At each end of its travel, the carrier of a small linear actuator needs a soft stop against the housing. One part should serve both ends: 6,000 a year.

- It lies flat on the housing's end face, inside a 52 mm bore.
- A 30 mm rod passes through the middle at one end.
- Two 6 mm bars pass through at both ends, 21 mm either side of the axis.
- At the front, the carrier touches with a flat ring from 30 to 40 mm across. At the rear it touches with one from 42 to 50.8 mm.
- At the end of the working stroke, 5.5 mm remains between carrier and housing, of which 2.5 mm must stay free.
- Homing touches gently; a fault may press with 873 N.
- Grease is present.

The two contact rings together span 30 to 50.8 mm, so one flat ring of 51 mm outside and 31 mm inside serves both ends and still clears bore and rod. The gap of 5.5 mm less the free 2.5 mm gives a thickness of 3 mm.

Nitrile rubber stands the grease. The part has one thickness and no moulded shape, so a steel-rule die cuts it from sheet; a mould would gain nothing.

The bars pass through notches 6.6 mm wide that are open to the rim. Closed holes would leave only about 1 mm of rubber outside each bar, which tears. At the front, 873 N on roughly 480 mm² is 1.8 MPa, which the rubber takes as an occasional load.

CAD program (CadQuery, mm):

```python
"""Bumper."""

import cadquery as cq

BUMPER_D, BUMPER_BORE, BUMPER_T, BUMPER_NOTCH = 51, 31, 3, 6.6
BAR_R = 21

notches = (
    cq.Workplane("XY")
    .pushPoints([(0, BAR_R + BUMPER_NOTCH), (0, -BAR_R - BUMPER_NOTCH)])
    .slot2D(3 * BUMPER_NOTCH, BUMPER_NOTCH, 90)
    .extrude(BUMPER_T)
)

bumper = (
    cq.Workplane("XY")
    .circle(BUMPER_D / 2)
    .circle(BUMPER_BORE / 2)
    .extrude(BUMPER_T)
    .cut(notches)
)

result = bumper
```
